Please design the moving contact of a 63 A isolator. It bridges two pairs of spring fingers when a lid shuts, one for each phase, 30,000 a year.

The finger pairs stand 28 mm apart, centre to centre, and each finger is 12 wide. They are set for a blade 3 mm thick and press with 12 N each. The blade's lower edge must stand 41 below the lid's top. A plastic holder is moulded round its upper part, from 6 to 23 below the lid's top, and has to hold it for good. On opening, fingers that have run dry could drag on one blade with 4 x 12 x 0.8 = 38 N. The lid swings, so the blade enters slightly tilted. Contacts are greased.

Bridging both pairs over their full width takes 28 + 12 = 40 mm, so that is the length. The height is 35: 17 in the plastic and 18 bare.

Copper is the plain choice for a contact. Even past a keying hole, 63 A over 31 x 3 mm is only 0.7 A/mm², so heat in the blade doesn't matter. Silver plating keeps the contact faces good under the grease.

The lower edge is bevelled on both sides, 0.9 over a height of 3. It is 1.2 thick at the tip and spreads the fingers gently although it comes in tilted. The bevel runs the full length, so the blades are sawn from ready-bevelled strip and only need drilling.

Two 4 mm holes, 20 apart and 26 above the lower edge, lie inside the holder. The plastic flows through them and pins the blade. At 38 N the two plugs, each sheared at both faces of the blade, see about 0.8 MPa.

CAD program (build123d, mm):

```python
"""Isolator blade. x runs along it and y up from its lower edge, so the lid's top is at y = 41; z = 0 is the middle of its thickness."""

from build123d import *

LINK_T = 3
BLADE_L = 40
BLADE_H = 35
BLADE_KEY = (10, 26, 4)
BLADE_BEVEL = (0.9, 3)


def both_sides(x, y=0):
    return [(-x, y), (x, y)]


def outline(plane, points):
    """A flat outline; a third number rounds that corner."""
    if sum(a[0] * b[1] - b[0] * a[1] for a, b in zip(points, [*points[1:], points[0]])) < 0:
        points = points[::-1]
    with BuildSketch(plane) as blank:
        Polygon(*[p[:2] for p in points], align=None)
        for p in points:
            if len(p) == 3:
                fillet(blank.vertices().sort_by_distance((p[0], p[1], 0))[0], p[2])
    return blank.sketch


def mirrored(half):
    return [(-p[0], *p[1:]) for p in reversed(half)] + list(half)


BLADE_SECTION = [(y, z) for z, y in mirrored([(LINK_T / 2 - BLADE_BEVEL[0], 0), (LINK_T / 2, BLADE_BEVEL[1]), (LINK_T / 2, BLADE_H)])]

with BuildPart() as blade:
    extrude(outline(Plane.YZ, BLADE_SECTION), BLADE_L / 2, both=True)
    with Locations(*both_sides(*BLADE_KEY[:2])):
        Hole(BLADE_KEY[2] / 2)

result = blade.part
```
